Design the propeller that turns anticlockwise, seen from above, on a toy quadcopter. It must lift 0.5 N at 8,200 rpm from 5 mN m. Heights are from the hub's lower face.

It sits on a hexagon post, 3.81 mm across flats at height 0 and 3.59 mm at its top, 10.4 mm up. A 1.4 x 5 mm screw goes into the post's end from above. The motor pod's top, about 14 mm in radius, is at height 1.8, with an opening of 9 mm radius round the post, and guard rails begin 71 mm from the axis. Children will touch it and crash it, so the edges must be blunt, and the customer fits spares with a screwdriver. We need 200,000 a year.

A large, slow propeller lifts most for its power, so I use 115 mm of the room, which leaves over 13 mm to the guard. PP bends in a crash where a stiffer plastic would snap, and the piece comes out of a plain two-part mould.

The two blades are widest, 18 mm, at 14 mm radius and narrow to 12 mm at 50 mm. Their pitch falls from 22 to 12 degrees over the same length, because the outer part moves faster. Thickness goes from 1.4 mm at the root to 0.8 mm at the tip, and both edges are rounded to 0.4 mm. The blades' lowest edge passes about 5 mm above the pod.

The hexagon socket tapers with the post and leaves 0.09 mm over the flats. It takes the torque, while the screw clamps only a 1.2 mm web at the bottom of a 3.6 mm pocket.

CAD program (CadQuery, mm):

```python
"""Propeller CCW."""

import math
import cadquery as cq

DRAFT = 1.0
CLEAR_D = 1.6
GEAR_Z = 3.9
POST_AF = 3.6
POST_TOP = 13.5
HUB_Z, HUB_H, HUB_D, HUB_WEB, HUB_POCKET_D = 7, 17, 7.4, 1.2, 3.6
BLADE_EDGE_R = 0.4
BLADE = [(2.5, 2.4, 13.2, -2.4, 11.8, 0.1, 1.4), (6, 4.4, 13.6, -5, 10.2, 0.3, 1.2), (14, 5.4, 14, -11.7, 7.4, 0.6, 1),
         (30, 5.9, 14.2, -8.9, 9.6, 0.5, 0.9), (50, 6.3, 14.2, -5.4, 11.9, 0.3, 0.8), (53.5, 5.5, 14.1, -4.8, 12.2, 0.25, 0.8),
         (56, 2.6, 13.7, -4.3, 12.4, 0.1, 0.8), (57.5, -1.6, 12.9, -4, 12.5, 0.05, 0.8)]
SLOPE = math.tan(math.radians(DRAFT))


def turned(*profile):
    """A round body about Z from its half section (r, z)."""
    return cq.Workplane("XZ").polyline(profile).close().revolve(360, (0, 0, 0), (0, 1, 0))


def post(d, root, tip):
    """A drafted round post, d across at its tip."""
    return turned((0, root), (d / 2 + abs(tip - root) * SLOPE, root), (d / 2, tip), (0, tip))


def between(table, x):
    """Reads a table of (x, value) by straight lines."""
    (x0, v0), (x1, v1) = next(((a, b) for a, b in zip(table, table[1:]) if x <= b[0]), table[-2:])
    return v0 + (v1 - v0) * max(x - x0, 0) / (x1 - x0)


def blade_rows():
    """The blade's rows at close steps, so that its loft keeps straight edges."""
    radii = [2.5, 4, 6, 10, 13, 14, 15, 20, 30, 40, 47, 50, 52, 53.5, 55, 56, 57, 57.5]
    return [(r, *(between([(row[0], row[k]) for row in BLADE], r) for k in range(1, 7))) for r in radii]


def camber_line(r, lead_y, lead_z, trail_y, trail_z, camber):
    """The middle line of a section, between the centres of its rounded edges."""
    lead = cq.Vector(r, lead_y - BLADE_EDGE_R, lead_z)
    trail = cq.Vector(r, trail_y + BLADE_EDGE_R, trail_z)
    middle = (lead + trail) * 0.5 + cq.Vector(0, 0, camber)
    return cq.Edge.makeSpline([lead, middle, trail], parameters=[0, 1, 2])


def blade_section(*row):
    """A cambered section with rounded edges."""
    line, thick = camber_line(*row[:-1]), row[-1]
    stations = [(0, BLADE_EDGE_R), (0.5, thick / 2), (1, BLADE_EDGE_R)]
    above, below = ([line.positionAt(t) + line.tangentAt(t).cross(cq.Vector(side, 0, 0)) * half for t, half in stations]
                    for side in (1, -1))
    lead_tip = line.positionAt(0) - line.tangentAt(0) * BLADE_EDGE_R
    trail_tip = line.positionAt(1) + line.tangentAt(1) * BLADE_EDGE_R
    return cq.Wire.assembleEdges([
        cq.Edge.makeSpline(above, parameters=[0, 1, 2]),
        cq.Edge.makeThreePointArc(above[-1], trail_tip, below[-1]),
        cq.Edge.makeSpline(below, parameters=[0, 1, 2]),
        cq.Edge.makeThreePointArc(below[0], lead_tip, above[0]),
    ])


def make_propeller_ccw():
    seat = GEAR_Z + POST_TOP - HUB_Z
    r = HUB_D / 2
    hub = turned((0, 0), (r - 0.35, 0), (r, 10.5), (r - 0.08, HUB_H - 0.5), (r - 0.6, HUB_H), (0, HUB_H))
    blade = cq.Workplane(obj=cq.Solid.makeLoft([blade_section(*row) for row in blade_rows()]))
    # hexagon socket
    socket = cq.Workplane("XY").polygon(6, (POST_AF + 0.3) / math.cos(math.radians(30))).extrude(seat, taper=0.6)
    return (
        hub.union(blade)
        .union(blade.rotate((0, 0, 0), (0, 0, 1), 180))
        .cut(socket)
        .cut(post(HUB_POCKET_D, HUB_H, seat + HUB_WEB))
        .cut(cq.Workplane("XY").circle(CLEAR_D / 2).extrude(HUB_H))
    )


result = make_propeller_ccw()
```
